This is the lower skin of a small quadcopter's body. It clamps four arm roots and a core against a plate above. Datum: centre of the flight board, x right, y aft, in mm.

- M2 screws from below: arms at (±10.15, ±19.7) and (±4.2, ±17); nose standoffs, 3.5 across, at (±10.15, -36.3); flight board at (0, ±18.03) and (±18.03, 0).
- The core has pegs 2.8 across and 0.9 high at (±12.5, 2), and reaches x = ±21 between y = -4 and 4. Its flanks there run at 45°.
- The arm roots end at y = ±22.9 on the centre line and leave the body sideways.
- At full thrust the roots press down near x = 0 with 30 N at each end.
- The ground is 5 below the plate's top face; screw heads are 1.3 high and must clear it.
- Outdoors, wet grass. Low cost and mass. 100 a year.

Everything on this plate is a flat face or a hole, so it is routed from phenolic laminate, which is cheap and light. How it stands up to wet grass is to be tested.

The heels' 30 N acts between outer screws 20.3 mm apart: 30 x 20.3 / 4 = 152 N mm. Across the 12 mm of plate left beside the board hole, 2 mm of thickness gives 152 / 8.1 = 19 MPa, against about 130. The screw heads then stay 1.7 mm off the ground.

The outline follows what it supports. It is 28.4 mm wide under the arm roots, 42 mm at the lobes that back the core and take the side board screws, and 24.7 mm at the nose standoffs. It stops at y = 25.8, as nothing is fixed further aft. A small lip projects at the nose.

Screw holes are 2.2 mm. The peg holes are 3 mm, which leaves the pegs 0.2 mm of play.

CAD program (FreeCAD, mm):

```python
"""Bottom plate."""

import math
import FreeCAD as App
import Part
from FreeCAD import Vector

BOTTOM_T = 2
SCREW_HOLE = 2.2  # M2 clearance (ISO 273 fine)
BOARD_PITCH = 25.5  # all-in-one flight board, 25.5 x 25.5 M2, turned 45 degrees
BOARD_R = BOARD_PITCH / math.sqrt(2)
POST_X = 10.15
ROOT_POST_Y, END_POST_Y = 19.7, 36.3
NUT_X, NUT_Y = 4.2, 17
NUT_HOLE = 3
PEG_X, PEG_Y, PEG_HOLE = 12.5, 2, NUT_HOLE  # for the block's pegs; off the middle, so that it fits one way round only
BLEND_R = 2
EAR_R = 2.2
EAR_X = POST_X + EAR_R
NOSE_Y = -END_POST_Y - EAR_R
LIP_Y, LIP_X, LIP_ROOT_X, LIP_R = -40.4, 4.5, 6, 2
LOBE_X, LOBE_Y, LOBE_R = 21, 4, 1
DIAMOND = LOBE_X + LOBE_Y  # the lobes' flanks run at 45 degrees
SHOULDER_X, SHOULDER_Y = 14.2, 25.8  # the bottom plate under the roots


def both_sides(*spots):
    return [(side * x, y) for x, y in spots for side in (-1, 1)]


NOSE_POSTS = both_sides((POST_X, -END_POST_Y))
ROOT_POSTS = both_sides((POST_X, -ROOT_POST_Y), (POST_X, ROOT_POST_Y))
NUTS = both_sides((NUT_X, -NUT_Y), (NUT_X, NUT_Y))
SIDE_BOARD_HOLES = both_sides((BOARD_R, 0))
BOARD_HOLES = [(0, -BOARD_R), *SIDE_BOARD_HOLES, (0, BOARD_R)]
PEGS = both_sides((PEG_X, PEG_Y))


def rounded_outline(corners):
    """A face through corners (x, y, radius)."""
    points = [Vector(x, y, 0) for x, y, radius in corners]
    arcs = []
    for i, (x, y, radius) in enumerate(corners):
        corner = points[i]
        back = (points[i - 1] - corner).normalize()
        ahead = (points[(i + 1) % len(points)] - corner).normalize()
        half_angle = back.getAngle(ahead) / 2
        setback = radius / math.tan(half_angle)
        inward = (back + ahead).normalize()
        arcs.append((corner + back * setback,
                     corner + inward * (radius / math.sin(half_angle) - radius),
                     corner + ahead * setback))
    edges = []
    for i, (start, middle, end) in enumerate(arcs):
        edges.append(Part.Arc(start, middle, end).toShape())
        edges.append(Part.LineSegment(end, arcs[(i + 1) % len(arcs)][0]).toShape())
    return Part.Face(Part.Wire(edges))


def mirrored(half):
    """The corners of a symmetric outline from those of its right half, nose to tail."""
    return half + [(-x, *rest) for x, *rest in reversed(half)]


LIP_CORNERS = [(LIP_X, LIP_Y, LIP_R), (LIP_ROOT_X, NOSE_Y, LIP_R)]


def lobe_corners(side_x):
    return [(side_x, side_x - DIAMOND, BLEND_R), (LOBE_X, -LOBE_Y, LOBE_R), (LOBE_X, LOBE_Y, LOBE_R), (side_x, DIAMOND - side_x, BLEND_R)]


BOTTOM_CORNERS = mirrored([
    *LIP_CORNERS, (EAR_X, NOSE_Y, EAR_R), (EAR_X, EAR_X - SHOULDER_X - SHOULDER_Y, BLEND_R), (SHOULDER_X, -SHOULDER_Y, BLEND_R),
    *lobe_corners(SHOULDER_X), (SHOULDER_X, SHOULDER_Y, BLEND_R)])
BOTTOM_HOLES = {SCREW_HOLE: NOSE_POSTS + ROOT_POSTS + NUTS + BOARD_HOLES, PEG_HOLE: PEGS}
outline = rounded_outline(BOTTOM_CORNERS)
thickness = BOTTOM_T
holes = BOTTOM_HOLES

plate = outline.extrude(Vector(0, 0, thickness))
plate = plate.cut([Part.makeCylinder(d / 2, thickness, Vector(x, y, 0))
                   for d, spots in holes.items() for x, y in spots])

result = plate
Part.show(result)
```
